When a dog ball launcher isn't charging, its barrel socket needs a cover against spray and dirt, one that a fingertip can open and that can't be lost. The socket has a 5.7 mm bore round a 2 mm pin, and a flange 10 mm across; taking the middle of the flange's front face as datum, the socket sits in an oval recess whose floor, 2 mm behind the datum, measures 12 x 25.5 mm with the long side upright, and whose mouth is about 4 mm in front. A 2.1 mm hole passes through the 2 mm thick floor 9.2 mm above the socket's axis, and there is free room behind it. Yearly need: 30,000.

A soft part can seal, flex and hold itself in place, so the cover is one TPE moulding without a hinge or a screw.

Its plate is an 11.6 x 23 mm oval, 2.2 mm thick, which lies on the flange with play all round in the recess. A hollow stem 5.94 mm across presses into the 5.7 mm bore and passes round the pin. Its tip tapers, so it finds the hole.

The lower end of the plate bends up at 45 deg and rises out of the recess, where a fingertip can catch it.

A 1.8 mm tail runs through the hole in the floor. Behind it sits a 2.8 mm knob with a tapered tip. The knob has to be pulled through from behind, since so soft a tail buckles when pushed. A tip that tapered to 1.2 mm and ended there couldn't be gripped: it would enter the 2.1 mm hole by only 1.2 mm before the knob met the edge, and the floor is 2 mm thick. So the tip runs on as a pull-tail, 1.8 mm thick and 15 mm long. Over 13 mm of it stands out behind the floor when the knob meets the edge, and it is cut off behind the knob after fitting. The tail lets the cover come out 12 mm, enough to free the 4 mm stem and swing the cover aside for the plug. The mould parts under the plate, and below it two slides close round the tail, the knob and the pull-tail and part along them. Without them the knob would have to strip through about 16 mm of 1.8 mm bore, squeezed to 41% of its section, and the tail could tear.

The model, in CadQuery:

```python
"""Socket cover."""

import math
import cadquery as cq

DRAFT = 1
PORT_T = 2
COVER_W, COVER_L, COVER_V, COVER_T = 11.6, 23, -0.5, 2.2
PULL_V, PULL_ANGLE, PULL_H = -5.5, 45, 8  # the cover's lower end rises out of the recess, for a fingertip
TETHER_V, TETHER_D, TETHER_KNOB, TETHER_PLAY = 9.2, 1.8, 2.8, 12  # the cover stays on a tail, and swings aside on it
TETHER_PULL = 15  # pull-tail that draws the knob through the floor from behind; cut off after fitting
JACK_BORE, JACK_PIN, JACK_FLANGE = 5.7, 2, 2  # 5.5 x 2.1 barrel socket


def lean(height, angle=DRAFT):
    return height * math.tan(math.radians(angle))


def turned(*points):
    """The solid of revolution about z of an outline of (r, z) points."""
    return cq.Workplane("XZ").polyline(points).close().revolve(360, (0, 0), (0, 1))


knob, run = -(JACK_FLANGE + PORT_T + TETHER_PLAY), COVER_L / 2 + 1
rise, knee = lean(run, PULL_ANGLE), PULL_V + lean(COVER_T, PULL_ANGLE / 2)

side = (
    cq.Workplane("YZ", origin=(-COVER_W, 0, 0))
    .polyline([(run, 0), (run, COVER_T), (knee, COVER_T), (knee - run, COVER_T + rise), (PULL_V - run, rise), (PULL_V, 0)])
    .close()
    .extrude(2 * COVER_W)
    .edges(cq.selectors.NearestToPointSelector((0, knee, COVER_T)))
    .fillet(2)
)

# a hollow stem that sticks in the socket, and the tail with its knob and pull-tail
stem = turned((JACK_PIN / 2 + 0.4, 0), (JACK_BORE / 2 + 0.12, 0), (JACK_BORE / 2 + 0.12, -3), (JACK_BORE / 2 - 0.4, -4), (JACK_PIN / 2 + 0.5, -4))
tail = turned((0, 0), (TETHER_D / 2, 0), (TETHER_D / 2, knob + 0.15), (TETHER_KNOB / 2, knob - 0.35), (TETHER_KNOB / 2, knob - 0.8),
              (TETHER_D / 2, knob - 3), (TETHER_D / 2, knob - 3 - TETHER_PULL), (0, knob - 3 - TETHER_PULL))

result = (
    cq.Workplane("XY")
    .center(0, COVER_V)
    .slot2D(COVER_L, COVER_W, 90)
    .extrude(PULL_H, taper=DRAFT)
    .intersect(side)
    .union(stem)
    .union(tail.translate((0, TETHER_V, 0)))
)
```
